On an 11 kW motor's shaft, this spacer holds the belt pulley at the right distance from the motor. The datum is the shaft's shoulder, 52 mm across. The shaft is 38 mm in diameter and the pulley's near face must sit 41 mm from the shoulder. A 10 mm wide key runs from 10.5 to 73.5 mm and stands 22 mm from the shaft's centre. An M12 screw in the shaft's end clamps pulley and spacer against the shoulder with about 38 kN. Everything turns at 2,930 rpm and passes through slots 64 mm wide in fixed plates. The machine needs one, or 60 a year.

The clamping force runs through this ring, so its length sets the pulley's line: 41 mm, faced on both ends. It is turned from C45 bright bar and bored to 38.1 mm, an easy slide over the shaft.

The motor's key is longer than the pulley and reaches back under the spacer, so a 10 mm keyway is broached right through, 22.3 mm deep from the centre. That decides the outside diameter. At 50 mm only 2.7 mm of wall would remain over the keyway; at 55 mm there is 5.2 mm. The fixed slots still clear it by 4.5 mm a side.

On the shoulder, after chamfers and keyway, about 880 mm² carries the load: 38,000 / 880 = 43 MPa, which is low for this steel.

The model, in CadQuery:

```python
"""Motor sleeve. z runs along the shaft toward the motor: the shaft's shoulder is at z = -279, the pulley's near face at z = -320."""

import cadquery as cq

HEAVY = 12
BASE_W = -291
MOTOR_W = BASE_W + HEAVY
MOTOR_SLEEVE_D = 55
MOTOR_KEY = (10, 8, 63, -42)
KEY_SUNK = {8: 4, 10: 5}
PULLEY_W = -360
PULLEY_WIDE = 40
MOTOR_SHAFT = (38, 80)
LEAD_IN = 0.6  # on every outside corner of a turned piece


def keyway_to(key, diameter):
    return diameter / 2 - KEY_SUNK[key[0]] + key[1] + 0.3


def keyway(key, diameter, ends):
    """Feature: the keyway through a hub, on its +x side."""
    return cq.Workplane("XY", origin=(0, 0, ends[0])).box(
        keyway_to(key, diameter), key[0], ends[1] - ends[0], centered=(False, True, False)
    )


sleeve = (
    cq.Workplane("XY", origin=(0, 0, PULLEY_W + PULLEY_WIDE))
    .circle(MOTOR_SLEEVE_D / 2)
    .circle((MOTOR_SHAFT[0] + 0.1) / 2)
    .extrude(MOTOR_W - (PULLEY_W + PULLEY_WIDE))
    .faces("|Z")
    .edges()
    .chamfer(LEAD_IN)
)

result = sleeve.cut(keyway(MOTOR_KEY, MOTOR_SHAFT[0], (PULLEY_W, MOTOR_W)))
```
